- This part takes the knocks at one corner of a 2.7 kg guarded drone that meets walls at walking pace, about 3 J at 1.5 m/s.
- Datum: the rotor's axis, on top of the lower guard plate. x points to the craft's side, y to its end, z up.
- Guard plates: 2 mm thick, 10 mm apart, outer radius 87 mm. Blade tips run at 76.2 mm.
- Spacers of 6 mm join the plates at (83, 0) and (0, 83). The upper plate has a pad of 6.5 mm radius at (0, 83).
- The lower plate has an ear of 10 mm radius at (0, 92.5). A leg screw's head, 5.5 mm across, stands on it and must stay reachable from above.
- The lower plate has 2.4 mm holes at 83 mm radius, at -36 and 117 degrees.
- It must come off with the guard plates still assembled.
- 200 a year.

The part works by giving way, so it is TPU. A band from 87.3 to 97 mm radius runs from -32 to 113 degrees, so a wall on either side or at the corner meets it first. Nineteen round cells of 7 mm, in walls of 1.1 mm, let it crush. How much of the 3 J they take is to be tested.

A tongue 9.7 mm high slips into the 10 mm gap. Its two notches are 6.6 mm wide for the 6 mm spacers, and both open the same diagonal way, so the bumper slides straight off once its two small screws and the leg screw are out. The screw bosses reach in to 80 mm, still 3.8 mm clear of the blades.

Round the ear the band swells to a 16.5 mm radius, 6.5 mm beyond the hard edge, with an 8 mm slot over the leg screw. Every wall runs along z and every step opens upward, so a two-part mould needs no side cores.

The model, in build123d:

```python
"""Bumper A."""

from functools import cache
from math import atan2, cos, degrees, hypot, radians, sin
from build123d import *

GUARD_GAP = 10
TAPPING_PILOT = 1.7
MOTOR_X, MOTOR_Y = 103, 79
GUARD_R = 87
POST_R = 83
SIDES = (-1, 1)
SPACER_D = 6
POST_PAD_R = 6.5
LEG_AT = (MOTOR_X, 171.5)
BUMPER_H, BAND_R, BAND_ANGLES, BAND_WALL = 12, (87.3, 97), (-32, 113), 1.1
CELL_D, CELL_FIRST, CELL_PITCH, CELL_NUMBERS = 7, -27.7, 6.5, [*range(17), 20, 21]
TONGUE_R, BUMPER_SCREW_ANGLES, TONGUE_BOSS_R = 81.5, (-36, 117), 3
TONGUE_H = GUARD_GAP - 0.3
KNUCKLE_R, KNUCKLE_CELL_R, KNUCKLE_CELL_D, KNUCKLE_PITCH, KNUCKLE_SLOT_W = 16.5, 13.4, 3.8, 22, 8


def polar(r, angle, centre=(0, 0)):
    return (centre[0] + r * cos(radians(angle)), centre[1] + r * sin(radians(angle)))


def blend(sketch, points, radius):
    """Rounds the corner of the sketch that is nearest to each point."""
    corners = sketch.vertices()
    fillet([corners.sort_by_distance((x, y, 0))[0] for x, y in points], radius)


def circles(points, d, mode=Mode.SUBTRACT):
    with Locations(*points):
        Circle(d / 2, mode=mode)


def slot(a, b, width, mode=Mode.ADD):
    """A round-ended bar between two centres."""
    with Locations(((a[0] + b[0]) / 2, (a[1] + b[1]) / 2)):
        SlotCenterToCenter(hypot(b[0] - a[0], b[1] - a[1]), width, rotation=degrees(atan2(b[1] - a[1], b[0] - a[0])), mode=mode)


def outline(points, mode=Mode.ADD):
    """A polygon at its own coordinates, whichever way round it is listed."""
    turn = sum(a[0] * b[1] - a[1] * b[0] for a, b in zip(points, [*points[1:], points[0]]))
    return Polygon(*(points if turn > 0 else points[::-1]), align=None, mode=mode)


def sector(radii, angles, centre=(0, 0)):
    """A piece of a ring, as a face."""
    with BuildSketch(mode=Mode.PRIVATE) as ring:
        with BuildLine():
            inner, outer = (CenterArc(centre, r, angles[0], angles[1] - angles[0]) for r in radii)
            Line(inner @ 0, outer @ 0)
            Line(inner @ 1, outer @ 1)
        make_face()
    return ring.sketch


def round_all(sketch, radius):
    """Rounds every corner of the sketch at which two edges meet at an angle."""
    ends = [(e @ t, e % t) for e in sketch.edges() for t in (0, 1)]
    sharp = [v for v in sketch.vertices() if (ways := [w for p, w in ends if (p - Vector(v)).length < 1e-5]) and abs(ways[0].dot(ways[-1])) < 0.999]
    fillet(sharp, radius)


@cache
def make_bumper_a():
    """About its motor's axis: the side post lies on +x, the leg on +y."""
    (r0, r1), wall = BAND_R, BAND_WALL
    leg, mid = (0, LEG_AT[1] - MOTOR_Y), sum(BAND_R) / 2
    cells = [polar(mid, CELL_FIRST + k * CELL_PITCH) for k in CELL_NUMBERS]
    screws = [polar(POST_R, a) for a in BUMPER_SCREW_ANGLES]
    with BuildPart() as bumper:
        with BuildSketch() as band:
            add(sector(BAND_R, BAND_ANGLES))
            circles([leg], 2 * KNUCKLE_R, Mode.ADD)
            Circle(r0, mode=Mode.SUBTRACT)
            blend(band, [(s * KNUCKLE_R, r1) for s in SIDES], 2)
        extrude(amount=BUMPER_H)
        with BuildSketch():  # the tongue lies between the guard plates
            add(sector((TONGUE_R, r0 + wall), (BAND_ANGLES[0], BAND_ANGLES[1])))
            add(sector((TONGUE_R, POST_R + 2), BUMPER_SCREW_ANGLES))
            circles(screws, 2 * TONGUE_BOSS_R, Mode.ADD)
            for post in (polar(POST_R, 0), polar(POST_R, 90)):  # both notches lie one way, so that it slides off diagonally
                slot(post, polar(12, 225, post), SPACER_D + 0.6, Mode.SUBTRACT)
            circles(screws, TAPPING_PILOT)
        extrude(amount=TONGUE_H)
        with BuildSketch() as voids:  # crush cells, and the voids between them
            for first, last in ((0, 16), (20, 21)):
                add(sector((r0 + wall, r1 - wall), (CELL_FIRST + first * CELL_PITCH, CELL_FIRST + last * CELL_PITCH)))
            circles(cells, CELL_D + 2 * wall)
            round_all(voids, 0.4)
            circles(cells, CELL_D, Mode.ADD)
            circles([polar(KNUCKLE_CELL_R, 90 + k * KNUCKLE_PITCH, leg) for k in range(-3, 4)], KNUCKLE_CELL_D, Mode.ADD)
            slot((0, leg[1] - 0.2), (0, leg[1] + 6), KNUCKLE_SLOT_W)
            for s in SIDES:
                outline([(s * 5.3, leg[1] - 3), (s * 11.5, leg[1] - 3.5), (s * 9.5, leg[1] + 3.5), (s * 5.3, leg[1] + 8)])
        extrude(amount=BUMPER_H, mode=Mode.SUBTRACT)
        with BuildSketch(Plane.XY.offset(TONGUE_H)):  # room for the upper guard's pad
            circles([(0, POST_R)], 2 * POST_PAD_R + 1, Mode.ADD)
            outline([(-11, POST_R), (11, POST_R), (11, GUARD_R - 0.5), (0, POST_R + POST_PAD_R + 0.8), (-11, GUARD_R - 0.5)])
        extrude(amount=BUMPER_H, mode=Mode.SUBTRACT)
    return bumper.part


result = make_bumper_a()
```
